Base of a robot's head. Datum: middle of its top, x right, y to the rear.

- On top: an upright face board 4 mm thick, front at y = −9, with two square tenons 20 mm wide at x = ±55.
- On top behind it: a neck bracket 22.4 mm wide, fixed from below by 2.9 mm screws at y = 12 and 53.
- Underneath: a speaker needing a 52 mm opening at y = −39, with M4 bolts at x = ±37; its clamp ends at y = −6.
- Underneath: a bowl, 158 mm over its flange and 151.4 mm inside. Flange top 4.5 mm below the datum.
- Two blocks glued underneath at 10° and 170°, from radius 59 to 75.
- A 3.2 × 5.2 mm plug must pass at (22, 46).
- Load: about 5 N, plus a 2 N push on the face.
- Every gram costs 1.4 g of ballast elsewhere.
- 10 a year, indoors.

Light and stiff, with a wooden look: 6 mm plywood, routed. Every cut is open from below or goes right through, so one clamping does it all and the visible top stays untouched.

The rim is 158 mm across and 4.5 mm thick, so the bowl's flange tucks under it. Inside that, a 149.4 mm step leads the bowl on with 1 mm to spare all round.

The tenon slots have round ends, since a cutter can't leave square ones. They are 24.2 mm long overall, which puts the rounding outside the 20 mm tenon.

Weight comes out of the rear half: two pockets 4 mm deep leave a 2 mm skin and save about 12 g, worth 17 g of ballast. They stop at radius 58 to keep full thickness over the glued blocks, and a 16 mm rib between them takes the bracket's screws. A 7.5 mm hole passes the plug.

The part in CadQuery (millimetres):

```python
"""Shelf."""

import math

import cadquery as cq

M3_CLEAR = 3.4
M4_CLEAR = 4.5
WOOD_FIT = 0.2
SHELF_D, SHELF_T, SHELF_REBATE = 158, 6, 1.5
SHELF_POCKET_R, SHELF_RIB, SHELF_POCKET_DEPTH, POCKET_CORNER = 58, 16, 4, 8  # from inside the bowl: a light head lets the figure right itself
SOUND_D, SOUND_Y = 52, -39
SPEAKER_BOLT_X = 37
LEAD_HOLE, LEAD_HOLE_D = (22, 46), 7.5  # passes the speaker's plug
FACE_T = 4
FACE_FRONT = -9
FACE_TENON_W = 20
FACE_TENON_X = 55
BOWL_WALL = 0.8
BOWL_BAND_R = 76.5
SPIGOT_D = 2 * (BOWL_BAND_R - BOWL_WALL) - 2
BRACKET_SCREWS = (12, 53)
SPEAKER_BOLTS = [(-SPEAKER_BOLT_X, SOUND_Y), (SPEAKER_BOLT_X, SOUND_Y)]


def shelf_pockets():
    x = SHELF_RIB / 2
    mid = SHELF_POCKET_R * math.sqrt(0.5)
    pocket = (
        cq.Workplane("XY", origin=(0, 0, -SHELF_T))
        .moveTo(x, 0)
        .lineTo(SHELF_POCKET_R, 0)
        .threePointArc((mid, mid), (x, math.sqrt(SHELF_POCKET_R**2 - x**2)))
        .close()
        .extrude(SHELF_POCKET_DEPTH)
        .edges("|Z")
        .fillet(POCKET_CORNER)
    )
    return pocket.union(pocket.mirror("YZ"))


rim = cq.Workplane("XY").circle(SHELF_D / 2).extrude(-(SHELF_T - SHELF_REBATE))  # the rim runs on behind the face
spigot = cq.Workplane("XY").circle(SPIGOT_D / 2).extrude(-SHELF_T)  # leads the bowl on

shelf = (
    rim.union(spigot)
    .cut(shelf_pockets())
    .faces(">Z")
    .workplane(origin=(0, 0, 0))
    .pushPoints([(0, SOUND_Y)])
    .hole(SOUND_D)
    .pushPoints([(side * FACE_TENON_X, FACE_FRONT + FACE_T / 2) for side in (-1, 1)])
    .slot2D(FACE_TENON_W + FACE_T + WOOD_FIT, FACE_T + WOOD_FIT)
    .cutBlind(-SHELF_T)
    .pushPoints(SPEAKER_BOLTS)
    .hole(M4_CLEAR)
    .pushPoints([(0, y) for y in BRACKET_SCREWS])
    .hole(M3_CLEAR)
    .pushPoints([LEAD_HOLE])
    .hole(LEAD_HOLE_D)
)

result = shelf
```
